This swinging arm holds a robot's left wheel drive. Origin: the wheel's axis, at the inner face of the wall between gears and wheel; x runs along the gear train, z toward the wheel.

Gear pins, 2 mm thick, stand at x = 18.3 and 36.6, the motor at 54.9 (6.4 mm boss, screws 8.5 mm either side in y). The gears reach 14.8 mm from their axes and z = -13.6. The wheel's shaft runs in two 10 x 19 x 5 bearings, from z = 0 and 6.5; the wheel leaves a 12.5 mm radius there. A cover screws on at (-12, ±14.3) and (64.5, ±12.3).

The arm swings by 27° on a fixed 4 mm pin at (60, 20.5), between ears at z = -14.1 and 11.1. A spring pulls with 12 N at (72.4, -23.4). The wheel carries 23 N and may toe by half a degree. Hair and dust. 200,000 yearly.

Gears, bearings and pivot must stay in line under load, so one moulding in PA6-GF30 holds them all. The gear room is a tub, 14 mm deep with 1.8 mm walls, open toward the cover.

The bearings sit in a 23 mm nose inside the wheel, in 18.9 mm seats with a shoulder between them, so the wheel hardly overhangs. The gear pins stand in blind holes and can't wander out. Pin holes and bearing seats have lead-ins for assembly.

The pivot sleeve takes the whole 25 mm between the ears. With 0.15 mm of play on the pin, the wheel toes by 0.15 / 25, or 0.34°. A slide relieves the bore's middle, so that it bears on a straight 5 mm land at each end.

A 3.2 mm thick horn with a 3 mm eye takes the spring, and a rib ties the sleeve to the tub.

CAD program (CadQuery, mm):

```python
"""Left wheel case."""

import math
import cadquery as cq

DRAFT, LOW_DRAFT = 1, 0.6
THIN = 1.8
SCREWS = {2.2: (1.85, 2.5, 5)}  # thread: pilot, clearance, boss
PRESS = 0.1
PIN_PLAY = 0.15  # of a moulded bush on a steel pin, on the diameter


def polar(r, degrees, about=(0, 0)):
    return about[0] + r * math.cos(math.radians(degrees)), about[1] + r * math.sin(math.radians(degrees))


def heading(a, b):
    return math.degrees(math.atan2(b[1] - a[1], b[0] - a[0]))


def lean(run, degrees=DRAFT):
    return run * math.tan(math.radians(degrees))


MODULE = 0.6
SHIFT = 0.3
PINION, CLUSTER, WHEEL_GEAR = 13, 48, 48
CASE_DEPTH, PIN_D, PIN_END, GEAR_ROOM = 14, 2, 1, 0.7  # a pin lies captive in blind holes of both walls
FAST_FACES = (-13.3, -10.3, -6.2)
BEARING_SPAN = 11.5
WHEEL_D = 70
WHEEL_CASE_X = 117.8
AXLE = (0, WHEEL_D / 2)
ARM_PIVOT = (-62, 22)
ARM_RISE = 7
HORN_EYE = (-69, 67)
ARM_PIN = (4, 32)
ARM_SLEEVE = 25
ARM_LAND = 5
WHEEL_TRAIN = (WHEEL_GEAR, 2, PINION)  # output gear, clusters, motor pinion
WHEEL_MOTOR = (24.4, 27, 2, 6.4, 17)  # can's diameter and length, shaft, boss, screws' spacing


def tangents(circles):
    """The direction from each circle's centre to where the band leaves it."""
    return [
        heading(a, b) - math.degrees(math.acos((ra - rb) / math.dist(a, b)))
        for (a, ra), (b, rb) in zip(circles, [*circles[1:], circles[0]])
    ]


def belt(circles, z):
    """The outline of a band round circles (centre, radius) given anticlockwise."""
    outs, edges = tangents(circles), []
    for (a, ra), (b, rb), before, after in zip(circles, [*circles[1:], circles[0]], [outs[-1], *outs], outs):
        middle = before + (after - before) % 360 / 2
        start, mid, end = [cq.Vector(*polar(ra, angle, a), z) for angle in (before, middle, after)]
        edges.append(cq.Edge.makeThreePointArc(start, mid, end))
        edges.append(cq.Edge.makeLine(end, cq.Vector(*polar(rb, after, b), z)))
    return cq.Face.makeFromWires(cq.Wire.assembleEdges(edges))


def prism(circles, start, end, draft=DRAFT):
    """The band round the circles, at its size at start and narrowing upward to end."""
    inset, outs = lean(end - start, draft), tangents(circles)
    faces = [belt(circles, start), belt([(centre, r - inset) for centre, r in circles], end)]
    for (a, ra), (b, rb), before, after in zip(circles, [*circles[1:], circles[0]], [outs[-1], *outs], outs):
        corner = (
            cq.Solid.makeCone(ra, ra - inset, end - start, angleDegrees=(after - before) % 360)
            .rotate(cq.Vector(0, 0, 0), cq.Vector(0, 0, 1), before)
            .translate(cq.Vector(*a, start))
        )
        faces.append(cq.Workplane(obj=corner).faces("%CONE").val())
        flat = [
            cq.Vector(*polar(ra, after, a), start),
            cq.Vector(*polar(rb, after, b), start),
            cq.Vector(*polar(rb - inset, after, b), end),
            cq.Vector(*polar(ra - inset, after, a), end),
        ]
        faces.append(cq.Face.makeFromWires(cq.Wire.makePolygon(flat, close=True)))
    return cq.Workplane(obj=cq.Solid.makeSolid(cq.Shell.makeShell(faces)))


def pegs(points, d, start, end, draft=0):
    """Round pegs, of diameter d at start and narrowing toward end."""
    tip = d / 2 - lean(abs(end - start), draft)
    peg = (
        cq.Workplane("XZ")
        .polyline([(0, start), (d / 2, start), (tip, end), (0, end)])
        .close()
        .revolve(360, (0, 0, 0), (0, 1, 0))
        .val()
    )
    return cq.Workplane("XY").pushPoints(points).eachpoint(lambda loc: peg.moved(loc), True)


def lead_in(at, d, mouth, way, deep=0.4):
    """A 45 degree chamfer on a bore that runs from mouth that way along z."""
    return pegs([at], d + 2 * deep, mouth, mouth + way * (deep + 0.1), 45)


def case_radius(count):
    return MODULE * (count / 2 + 1 - SHIFT) + GEAR_ROOM


def shafts(output, clusters, pinion):
    """x of each cluster's pin from the output on, then of the motor."""
    spans = [output + PINION, *[CLUSTER + PINION] * (clusters - 1), CLUSTER + pinion]
    return [MODULE / 2 * sum(spans[:k + 1]) for k in range(len(spans))]


def case_plan(xs, by=0):
    bulge = ((xs[-2], 0), case_radius(CLUSTER) + by)
    return [((0, 0), case_radius(WHEEL_GEAR) + by), bulge, ((xs[-1], 0), 12.5 + by), bulge]


def case_screws(motor):
    r = case_radius(WHEEL_GEAR) + THIN + 1.3
    return [polar(r, a) for a in (130, 230)] + [polar(15.6, a, motor) for a in (-52, 52)]


def in_wheel_case(y, z):
    rise = math.radians(ARM_RISE)
    place = cq.Plane(origin=(WHEEL_CASE_X, *AXLE), xDir=(0, -math.cos(rise), math.sin(rise)), normal=(1, 0, 0))
    at = place.toLocalCoords(cq.Vector(0, y, z))
    return at.x, at.y


def sleeve_core(pivot):
    """A slide relieves the sleeve's middle, so that it bears on a straight land at each end."""
    x, y = pivot
    r, low, high = ARM_PIN[0] / 2 + 0.25, -CASE_DEPTH, ARM_SLEEVE - CASE_DEPTH
    outline = belt([((x, y), r), ((x, y + 10), r + lean(10))], low)
    slot = cq.Workplane(obj=cq.Solid.extrudeLinear(outline, cq.Vector(0, 0, high - low)))
    span = (
        cq.Workplane("YZ", origin=(x, 0, 0))
        .polyline([
            (y - 3, low + ARM_LAND),
            (y + 6, low + ARM_LAND - lean(9)),
            (y + 6, high - ARM_LAND + lean(9)),
            (y - 3, high - ARM_LAND),
        ])
        .close()
        .extrude(5, both=True)
    )
    return slot.intersect(span)


def make_left_wheel_case():
    xs = shafts(*WHEEL_TRAIN)
    pins, motor = [(x, 0) for x in xs[:-1]], (xs[-1], 0)
    pivot, eye = in_wheel_case(*ARM_PIVOT), in_wheel_case(*HORN_EYE)
    screws = case_screws(motor)
    boss, spacing = WHEEL_MOTOR[3:]
    sleeve_end = ARM_SLEEVE - CASE_DEPTH
    fast_face = FAST_FACES[2] + 0.2

    case = (
        prism([(motor, 9), (eye, 4)], -CASE_DEPTH, -CASE_DEPTH + 3.2)  # horn for the spring
        .union(prism([(motor, 6), (pivot, 3)], -CASE_DEPTH, -CASE_DEPTH + 3.2))
        .union(prism([(motor, 1.4), (pivot, 1.2)], -CASE_DEPTH, -1, LOW_DRAFT))
        .union(pegs([pivot], 8.4, -CASE_DEPTH, sleeve_end, LOW_DRAFT))
    )

    # gear case
    case = (
        case.union(prism(case_plan(xs, THIN), -CASE_DEPTH, THIN, LOW_DRAFT))
        .union(pegs(screws, SCREWS[2.2][2] + 0.3, -CASE_DEPTH, THIN, LOW_DRAFT))
        .cut(prism(case_plan(xs), -CASE_DEPTH, 0, LOW_DRAFT))
        .cut(pegs(screws, SCREWS[2.2][0], -CASE_DEPTH, 8.5 - CASE_DEPTH, 0.5))
        .union(pegs([pins[1]], 5, 0, fast_face, DRAFT))
        .cut(pegs(pins, PIN_D + 0.04, -CASE_DEPTH, PIN_END))
        .cut(lead_in(pins[0], PIN_D + 0.04, 0, 1, 0.3))
        .cut(lead_in(pins[1], PIN_D + 0.04, fast_face, 1, 0.3))
        .cut(pegs([motor], boss + 0.1, THIN, -1))
        .cut(pegs([(motor[0], side * spacing / 2) for side in (-1, 1)], 2.7, THIN, -1))
    )

    # a nose for two 6800 bearings with a shoulder between them
    case = (
        case.union(pegs([(0, 0)], 23, THIN - 0.5, BEARING_SPAN, LOW_DRAFT))
        .cut(pegs([(0, 0)], 19 - PRESS, 0, 5))
        .cut(pegs([(0, 0)], 19 - PRESS, BEARING_SPAN, BEARING_SPAN - 5))
        .cut(pegs([(0, 0)], 17, 0, BEARING_SPAN))
        .cut(lead_in((0, 0), 19 - PRESS, 0, 1))
        .cut(lead_in((0, 0), 19 - PRESS, BEARING_SPAN, -1))
    )

    return (
        case.cut(pegs([pivot], ARM_PIN[0] + PIN_PLAY, -CASE_DEPTH, sleeve_end))
        .cut(sleeve_core(pivot))
        .cut(pegs([eye], 3, -CASE_DEPTH, 0))
    )


result = make_left_wheel_case()
```
